A V-shaped packing seals an 18 mm ceramic plunger in a 26 mm bore at 170 bar, pulsing, in water at up to 85 °C with detergent. It needs something ahead of it to keep its lips spread and to hold it lightly squeezed, by about 0.3 mm.

The room for packing and ring together is 6.5 mm long, from the bore's floor to the back-up ring. The floor is a shoulder; inside 21 mm it opens to the chamber. The free packing is 5 mm long. Its groove faces the floor and runs on a 22 mm mean diameter, 3 mm wide at the mouth, 0.8 mm at the bottom and 2 mm deep.

Water must reach both lips, and the plunger must never rub on the ring. 15,000 are needed each year.

Water surrounds the ring on all sides, so it carries little more than the packing's squeeze. What it needs is a stable size in hot water, and moulded PPS with 40% glass gives that.

The base is 1.8 mm thick. With the 5 mm packing that makes 6.8 mm in a 6.5 mm room, which is the 0.3 mm squeeze. A nose 2 mm high, tapering from 3 to 0.8 mm, fills the packing's groove and spreads the lips.

The ring runs from 18.5 to 25.5 mm in diameter. The 0.25 mm left on each side lets pressure through to the lips. The nose, centred in the packing's groove, keeps the ring off the plunger.

One side of the rim is cut back by a 0.5 mm flat. The mould's gate sits there, so its stub stays clear of the bore.

The model, in CadQuery:

```python
"""Head ring."""

import cadquery as cq

PLUNGER_D = 18
SEAL_BORES = [(33, 10.1), (26, 18), (21, 42.5)]
HEAD_RING_T = 1.8  # it squeezes the packing by 0.3
GATE_FLAT = 0.5  # on the head ring's rim, it keeps the gate's vestige off the bore

a, b = PLUNGER_D / 2 + 0.25, SEAL_BORES[1][0] / 2 - 0.25
m = (a + b) / 2
ring = (
    cq.Workplane("XZ")
    .polyline([
        (a, 0),
        (b, 0),
        (b, HEAD_RING_T),
        (m + 1.5, HEAD_RING_T),
        (m + 0.4, HEAD_RING_T + 2),
        (m - 0.4, HEAD_RING_T + 2),
        (m - 1.5, HEAD_RING_T),
        (a, HEAD_RING_T),
    ])
    .close()
    .revolve(360, (0, 0, 0), (0, 1, 0))
)
gate = cq.Workplane("YZ", origin=(b - GATE_FLAT, 0, 0)).rect(2 * b, 4 * b).extrude(2 * GATE_FLAT)

result = ring.cut(gate)
```
